- When the drawbar pushes to open a chuck, this nut passes the push from the draw screw to the plunger.
- Draw screw: M20 x 2.5 thread, behind a shoulder 23.7 mm across. The first 5 mm of the threaded end is a plain relief. The nut is tightened on the shoulder to 150 N·m, with thread lock, and must not loosen.
- Plunger: a flat rear face, 60 mm across with a 24 mm bore, 0.3 mm ahead of the nut.
- Push: 28 kN, up to a million times.
- Room: it moves through the spindle plate's bore, which may be as small as 70 mm. It is tightened with a spanner before the plunger is fitted. At most 30 mm of the screw's length may be used, as the drawbar needs the rest.
- 500 a year, working in grease.

The push tries to lift the nut off its shoulder. Tightening to 150 N·m clamps it with about 150 / (0.2 x 0.020) = 37 kN, more than the 28 kN push, so it stays seated.

The nut is 25 mm high. The screw's relief takes 5 mm of that, which leaves 20 mm of working thread, one diameter. A 42 mm round flange spreads the push over the plunger's rear face: about 800 mm² between the bore and the flange's chamfer, or 35 MPa.

Behind the flange is a 36 mm hexagon, 15 mm long, for the spanner. The nut is turned and tapped from 42CrMo4 bar, and the 10 mm flange gives the shop a round to hold while the hexagon is milled. It is then hardened, tempered to 32 HRC and blackened.

CAD program (build123d, mm):

```python
"""Retaining nut."""

from build123d import *

CHAMFER = 1
DRAW_M = 20
RETAINER_D, RETAINER_H, RETAINER_AF, RETAINER_HEX = 42, 25, 36, 15
DOWN = (Align.CENTER, Align.CENTER, Align.MAX)

with BuildPart() as nut:
    Cylinder(RETAINER_D / 2, RETAINER_H, align=DOWN)
    chamfer(nut.edges().filter_by(GeomType.CIRCLE), CHAMFER)
    with BuildSketch(Plane.XY.offset(-RETAINER_H)):
        Circle(RETAINER_D)
        RegularPolygon(RETAINER_AF / 2, 6, major_radius=False, mode=Mode.SUBTRACT)
    extrude(amount=RETAINER_HEX, mode=Mode.SUBTRACT)
    Hole(DRAW_M / 2)

result = nut.part
```
